- Slow shaft across a pool cleaner; it turns two steering cams, one per side, about once in four minutes.
- Datum: the machine's centre plane; positions along the shaft in mm, right positive.
- Bearings: flanged bushes, bore 4 mm and 6 mm long, with flange faces at ±70.25. Moulding scatter and cold water can shorten the space between them by 0.86 mm.
- Drive: a gear wheel, 8 mm long, at 29.1 to 37.1, which must not slip or move inward.
- Cams: hubs at ±57.6 to ±69.6, turned by the shaft. They slide on from each end. A loose spacer tube, bore 6 mm, lies round the shaft from 37.1 to 57.4 and keeps the right cam from moving inward.
- It passes two walls, at ±24 to ±26.5, through 6.9 mm holes.
- Torque: up to 0.8 N·m, from the wheel to either cam. The shaft's two ends must stay in step within 1°.
- Permanently in chlorinated or salt water; 20,000 a year.

Twist is the first check on the diameter. From the wheel to the far cam is 86.5 mm, and on a 5.9 mm steel shaft 0.8 N·m twists that by 800 × 86.5 / (77,000 × 119) = 0.0076 rad, under half a degree.

The bar is 316 stainless, for the salt water, turned to 152.5 mm long. The flats are milled afterwards.

- Journals of 3.9 mm, 6.5 mm long, run in the 4 mm bushes. Their shoulders stand 0.5 mm off each flange, 1 mm in all, which covers the 0.86 mm.
- Two flats, 4 mm across, turn the wheel and cams, so no press fit carries torque. Taken as a 4 × 4.3 mm rectangle, this weakest loaded section sees about 55 MPa in shear.
- On the right the flats start at 29.1, and the round bar there stops the wheel from moving inward. On the left they start at -57.4, just inboard of the cam's hub.
- All ends are chamfered to enter the bushes.

CAD program (CadQuery, mm):

```python
"""Cam shaft, drawn along Z from the machine's centre plane, right positive."""

import cadquery as cq

PLATE_IN = 71
SHAFT = 5.9
JOURNAL = 3.9
FLAT = 2
SHAFT_CHAMFER = 0.4
SMALL_BUSH = (4, 5.5, 9.5, 0.75)
END_PLAY = 0.2
SHAFT_PLAY = 0.5  # at each end of the turbine and cam shafts: the mouldings' scatter and cold water take 0.86 of the two at worst
PINION_WIDTH = 6
GEAR_WIDTH = 5
TIMING_GEARS = 5
TIMING_WIDTH = 3.5
TIMING_STEP = 4
DRIVE_PINION_AT = 56.7
TIMING_PINION_AT = DRIVE_PINION_AT - PINION_WIDTH
TIMING_AT = [TIMING_PINION_AT - END_PLAY + TIMING_STEP * (1 - k) for k in range(TIMING_GEARS)]  # outer faces
CAM_WHEEL_AT = TIMING_AT[-1] - TIMING_WIDTH - SHAFT_PLAY - 2 * END_PLAY - GEAR_WIDTH
CAM_AT = 64
CAM_WIDTH = 5.6
CAM_HUB = 12
CAM_HUB_AT = CAM_AT + CAM_WIDTH - CAM_HUB
CAM_SHOULDER = PLATE_IN - SMALL_BUSH[3] - SHAFT_PLAY
JOURNAL_LENGTH = 6.5

end = CAM_SHOULDER + JOURNAL_LENGTH
start = -end
flats = [(-CAM_SHOULDER, END_PLAY - CAM_HUB_AT), (CAM_WHEEL_AT, CAM_SHOULDER)]

tip = JOURNAL / 2
nose = [
    (0, 0),
    (tip - SHAFT_CHAMFER, 0),
    (tip, SHAFT_CHAMFER),
    (tip, JOURNAL_LENGTH),
    (SHAFT / 2 - SHAFT_CHAMFER / 2, JOURNAL_LENGTH),
    (SHAFT / 2, JOURNAL_LENGTH + SHAFT_CHAMFER / 2),
]

shaft = (
    cq.Workplane("XZ")
    .polyline([(r, start + z) for r, z in nose] + [(r, end - z) for r, z in nose[::-1]])
    .close()
    .revolve(360, (0, 0, 0), (0, 1, 0))
)

for low, high in flats:
    shaft = shaft.cut(
        cq.Workplane("XY", origin=(0, 0, low))
        .pushPoints([(way * (FLAT + SHAFT) / 2, 0) for way in (1, -1)])
        .rect(SHAFT - FLAT, 2 * SHAFT)
        .extrude(high - low)
    )

result = shaft
```
